Design the sliding arm of a bar clamp. It must run freely along the bar by hand, yet hold 1.3 kN without any catch.

Origin: on the bar's centre line, level with the arm's pad rivet; y points away from the work. The bar is 25 × 8 mm along y, with 1.5 mm corners and hardened edges. Count on a friction of 0.15.

The pad faces -y. It hangs on a 5 mm rivet between ears 8.2 mm apart, its floor 11.5 mm beyond the rivet's axis, and must stop at 25° each way. Under load it should line up with the opposite pad, whose rivet is at x = -93. Flanges on the work rise to y = 14 between x = -70 and -17. With the pads closed, the handle reaches y = 20 round the bar.

A 4 mm ball, a spring (3.8 mm across, 6.2 mm free, about 10 N/mm) and an M5 × 5 plug must drag on the bar's edge with about 17 N. 20,000 a year; damp, spatter.

With the load far off the bar, a plain slot can do the locking: it cocks and grips both edges. With the pad 92 mm out and a friction of 0.15, the slot must be shorter than 2 × 0.15 × 92 = 27.6 mm. I make it 24.5 mm, which holds from 0.13. The play is 0.3 mm.

Cocking swings the pad outwards by about 0.3/24.5 × 50 = 0.6 mm, so its rivet sits 1 mm nearer the bar than the opposite one.

An L-shaped limb passes over the flange. It is 7.6 mm thick and about 19 mm deep where it meets the collar, and sees about 190 MPa there. The tip flares to 20 mm, and its corners stop the pad.

I forge it in 42CrMo4 with 5° draft, coin the tip to 7.6 mm, mill and broach the slot, harden it, and plate it with nickel against the damp. The coining is needed because the ears leave only 0.6 mm, which a forging's thickness can use up. The collar is 19 mm thick at its crown. Its end swells round a hole that is M5 for 8 mm, then 4.2 mm for the ball. The plug, sunk 1 mm, squeezes the spring to about 4.5 mm.

The part in FreeCAD (millimetres):

```python
"""Arm, drawn in the whole clamp's place: the brief's origin lies at x = -18, y = 64.5."""

import FreeCAD as App
import Part
from FreeCAD import Vector
from math import copysign, cos, degrees, radians, sin, tan

PAD_X = -111
ARM_EYE = (PAD_X + 1, 64.5)  # in line with the opposite pad's rivet once the collar has cocked
RIVET = 5
HOLE_PLAY = 0.1
BAR_W = 25
BAR_T = 8
BAR_X = -18
SHEET = 2
EYE_HEIGHT = 13.5  # from the rivet's axis to the back of the pad's disc; the floor is one sheet nearer
PAD_TILT = 25
LIMB_T = 7.6
DRAFT = 5
EDGE_R = 1.5
TIP_W, TIP_R = 20, 2  # the tip flares between the ears, and its corners stop the pad's tilt
TIP_L = TIP_R + (EYE_HEIGHT - SHEET - TIP_R - (TIP_W / 2 - TIP_R) * sin(radians(PAD_TILT))) / cos(radians(PAD_TILT))
TIP_SIDE = [(7.5, -1, 8), (TIP_W / 2, 4.5, 3), (TIP_W / 2, TIP_L, TIP_R)]  # from the eye
TIP = [*TIP_SIDE, *[(-x, y, r) for x, y, r in TIP_SIDE[::-1]]]
ARM_OUTLINE = [(-104.5, 96.5, 7), (-36, 104.5, 2), (-36, 124, 2), (-122, 113, 23), *[(ARM_EYE[0] - x, ARM_EYE[1] - y, r) for x, y, r in TIP]]
COLLAR_FRONT, COLLAR_BACK, COLLAR_T, COLLAR_END_T, COLLAR_R, CROWN = 102, 126.5, 19, 15, 2, 28
BOSS_Y, BOSS_END = 117.5, 8.5  # the collar's end swells round the plug
COLLAR_OUTLINE = [(-40.5, COLLAR_FRONT, 4), (3, COLLAR_FRONT, 4), (3.5, 109, 4), (BOSS_END, 113, 5), (BOSS_END, COLLAR_BACK, 7), (-45.5, COLLAR_BACK, 4)]
SLOT_PLAY, SLOT_R = 0.3, 1.2  # the plain slot cocks on the bar's edges, and holds from a friction of 0.13
PLUG = 5
PLUG_PITCH = 0.8
PLUG_L = 5
PLUG_SUNK = 1
PLUG_THREAD = PLUG_SUNK + PLUG_L + 2
DEEP = 50  # beyond any wall


def drafted(corners, height):
    """The closed line through these corners, each with its radius, raised from z = 0 with draft.

    The corners run counterclockwise.
    """
    points = [Vector(x, y, 0) for x, y, _ in corners]
    inset = height * tan(radians(DRAFT))
    faces = []
    foot, head = [], []  # start, middle and end of each corner's arc
    for i, (_, _, r) in enumerate(corners):
        corner = points[i]
        back = (points[i - 1] - corner).normalize()
        ahead = (points[(i + 1) % len(points)] - corner).normalize()
        half = back.getAngle(ahead) / 2
        turn = copysign(1, ahead.cross(back).z)  # -1 in a hollow corner
        centre = corner + (back + ahead).normalize() * (r / sin(half))
        start = corner + back * (r / tan(half))
        end = corner + ahead * (r / tan(half))
        spokes = [(p - centre).normalize() for p in (start, corner, end)]
        foot.append([centre + s * r for s in spokes])
        head.append([centre + s * (r - turn * inset) + Vector(0, 0, height) for s in spokes])
        slope = Part.makeLine(foot[i][0], head[i][0])
        faces.append(slope.revolve(centre, Vector(0, 0, turn), 180 - 2 * degrees(half)))
    for i in range(len(corners)):
        wall = [foot[i - 1][2], foot[i][0], head[i][0], head[i - 1][2], foot[i - 1][2]]
        faces.append(Part.Face(Part.makePolygon(wall)))
    for rim in (foot, head):
        edges = []
        for i, (start, middle, end) in enumerate(rim):
            edges.append(Part.makeLine(rim[i - 1][2], start))
            edges.append(Part.Arc(start, middle, end).toShape())
        faces.append(Part.Face(Part.Wire(edges)))
    return Part.makeSolid(Part.Shell(faces))


def round_top(shape, r):
    """Round all the edges of the highest face."""
    top = max(shape.Faces, key=lambda f: f.CenterOfMass.z)
    return shape.makeFillet(r, top.Edges)


def through(at, d):
    """A hole across the tool."""
    return Part.makeCylinder(d / 2, DEEP, Vector(*at, -DEEP / 2))


def forged(corners, thickness):
    """Half a flat forging, drafted from its middle plane, with round edges."""
    return round_top(drafted(corners, thickness / 2), EDGE_R)


def arm_forging():
    left, right = BAR_X - CROWN, BAR_X + CROWN
    arc = Part.Arc(
        Vector(left, 0, COLLAR_END_T / 2),
        Vector(BAR_X, 0, COLLAR_T / 2),
        Vector(right, 0, COLLAR_END_T / 2),
    ).toShape()
    base = Part.makePolygon([
        Vector(right, 0, COLLAR_END_T / 2),
        Vector(right, 0, 0),
        Vector(left, 0, 0),
        Vector(left, 0, COLLAR_END_T / 2),
    ])
    crown = Part.Face(Part.Wire([arc, *base.Edges])).extrude(Vector(0, 2 * COLLAR_BACK, 0))
    collar = round_top(drafted(COLLAR_OUTLINE, COLLAR_T / 2 + 1).common(crown), COLLAR_R)
    half = collar.fuse(forged(ARM_OUTLINE, LIMB_T)).removeSplitter()
    # the limb's root, where it enters the collar's end
    root = App.BoundBox(-48, COLLAR_FRONT + 1, 0.1, -38, COLLAR_BACK - 2, LIMB_T / 2 + 0.4)
    half = half.makeFillet(COLLAR_R, [e for e in half.Edges if root.isInside(e.CenterOfMass)])
    return half.fuse(half.mirror(Vector(0, 0, 0), Vector(0, 0, 1)))


slot_w, slot_t = BAR_W + SLOT_PLAY, BAR_T + SLOT_PLAY
slot = Part.makeBox(slot_w, 2 * COLLAR_BACK, slot_t, Vector(BAR_X - slot_w / 2, 0, -slot_t / 2))
slot = slot.makeFillet(SLOT_R, [e for e in slot.Edges if e.BoundBox.YLength > COLLAR_BACK])
# M5, then the ball's bore
thread = Part.makeCylinder(PLUG / 2, DEEP, Vector(BOSS_END - PLUG_THREAD, BOSS_Y, 0), Vector(1, 0, 0))
bore = Part.makeCylinder((PLUG - PLUG_PITCH) / 2, DEEP, Vector(BAR_X, BOSS_Y, 0), Vector(1, 0, 0))

result = (
    arm_forging()
    .cut(slot)
    .cut(thread)
    .cut(bore)
    .cut(through(ARM_EYE, RIVET + HOLE_PLAY))
)
Part.show(result)
```
